Please design the tray that carries a cash bag (up to 80 x 200 x 260 mm) in a safe's tilting hopper and lets it slide off to the rear when the hopper shuts.

Datum is the pivot axis. The tray is welded to a 16 mm rod on that axis and to the back of a flap, 303 mm wide and 3 mm thick, whose mid-plane passes through the axis and stands 84 degrees above the rearward horizontal when shut. The hopper opens by 65 degrees, between walls 308 mm apart.

Behind it is a fixed baffle whose inner face comes as near as 277.6 mm to the axis. The tray's end must follow it closely, to close the chute. The baffle ends in a step that stops the hopper when open: its underside is 18 mm above a line through the axis that rises 24 degrees rearward, from 256 to 279 mm out. A 200 N tug at 145 mm radius ends on that step. Thieves may try to draw bags back up past the tray. 800 a year.

Lying on the rod, the floor is 8 mm above the pivot line. With the stop line at 24 degrees and a swing of 65, it slopes 41 degrees down to the rear when shut, so a bag slides off at any friction below 0.87.

The floor ends 275 mm from the axis, which leaves 2 mm to the nearest part of the baffle. That edge has 17 notches, 8 mm deep, cut in the flat; the teeth between them snag what is drawn upward.

Two wings are bent up to keep the bag from falling off sideways. They reach 150 mm up the flap, where they are welded, and taper to the rear. Their last 30 mm are level and 10 mm high: 8 + 10 = 18 mm, so they land flat on the step. The tug puts about 200 x 145 / 265 = 110 N there, shared by two wings.

It is 2 mm S355, laser-cut, with two bends. Between the wings are 299 mm for a 260 mm bag.

CAD program (FreeCAD, mm):

```python
"""Tray. The origin is on top of the rod, 8 mm above the pivot axis; x runs along the axis, y rearward along the floor, and z = 0 is the floor's underside."""

from math import cos, radians, sin
import FreeCAD as App
import Part
from FreeCAD import Vector

T = 3
HOPPER_W = 303
FLAP_ANGLE = 84
TRAY_L, TRAY_T, TRAY_ANGLE = 275, 2, -41  # takes a packet of 89 x 229 x 292
WING_R, WING_END, WING_LAND = 150, 10, 30
ROD_D = 16
TOOTH_PITCH, TOOTH_H = 16, 8


def polar(length, angle):
    """A vector in the YZ plane, its angle measured from +y."""
    return Vector(0, length * cos(radians(angle)), length * sin(radians(angle)))


def round_bottomed(width, depth, length, z, r):
    """A centred block along y that stands on this z, with its long bottom edges rounded."""
    block = Part.makeBox(width, length, depth, Vector(-width / 2, -length / 2, z))
    edges = [
        e for e in block.Edges
        if e.BoundBox.YLength > length / 2 and e.BoundBox.ZMax < z + depth / 2
    ]
    return block.makeFillet(r, edges)


def channel(width, depth, length, t):
    """A centred U of these outside sizes, along y; its back lies on the XY plane."""
    inside = round_bottomed(width - 2 * t, depth, length, t, t)
    return round_bottomed(width, depth, length, 0, 2 * t).cut(inside)


def saw_teeth(y, width):
    """The gaps between the teeth in the edge of a flat sheet that ends at this y."""
    outline = Part.makePolygon([
        Vector(1 - TOOTH_PITCH / 2, y, -T),
        Vector(0, y - TOOTH_H, -T),
        Vector(TOOTH_PITCH / 2 - 1, y, -T),
        Vector(1 - TOOTH_PITCH / 2, y, -T),
    ])
    gap = Part.Face(outline).extrude(Vector(0, 0, 2 * T))
    count = int(width // TOOTH_PITCH)
    return [
        gap.translated(Vector((i - (count - 1) / 2) * TOOTH_PITCH, 0, 0))
        for i in range(count)
    ]


# Lies on the pivot rod, along y; its wings are welded to the flap, and the seam in the vee is dressed smooth
vee = FLAP_ANGLE - TRAY_ANGLE
top = polar(WING_R, vee) + polar(T / 2, vee - 90) - Vector(0, 0, ROD_D / 2)
heel, toe = (top + polar((z - top.z) / sin(radians(vee)), vee) for z in (0, 2.5 * TRAY_T))
outline = Part.makePolygon([
    heel,
    Vector(0, TRAY_L, 0),
    Vector(0, TRAY_L, WING_END),
    Vector(0, TRAY_L - WING_LAND, WING_END),
    top,
    toe,
    Vector(0, heel.y, toe.z),
    heel,
])
side = Part.Face(outline).extrude(Vector(2 * HOPPER_W, 0, 0)).translated(Vector(-HOPPER_W, 0, 0))
tray = (
    channel(HOPPER_W, WING_R, 2 * TRAY_L, TRAY_T)
    .common(side)
    .cut(saw_teeth(TRAY_L, HOPPER_W - 8 * TRAY_T))
    .removeSplitter()
)

result = tray
Part.show(result)
```
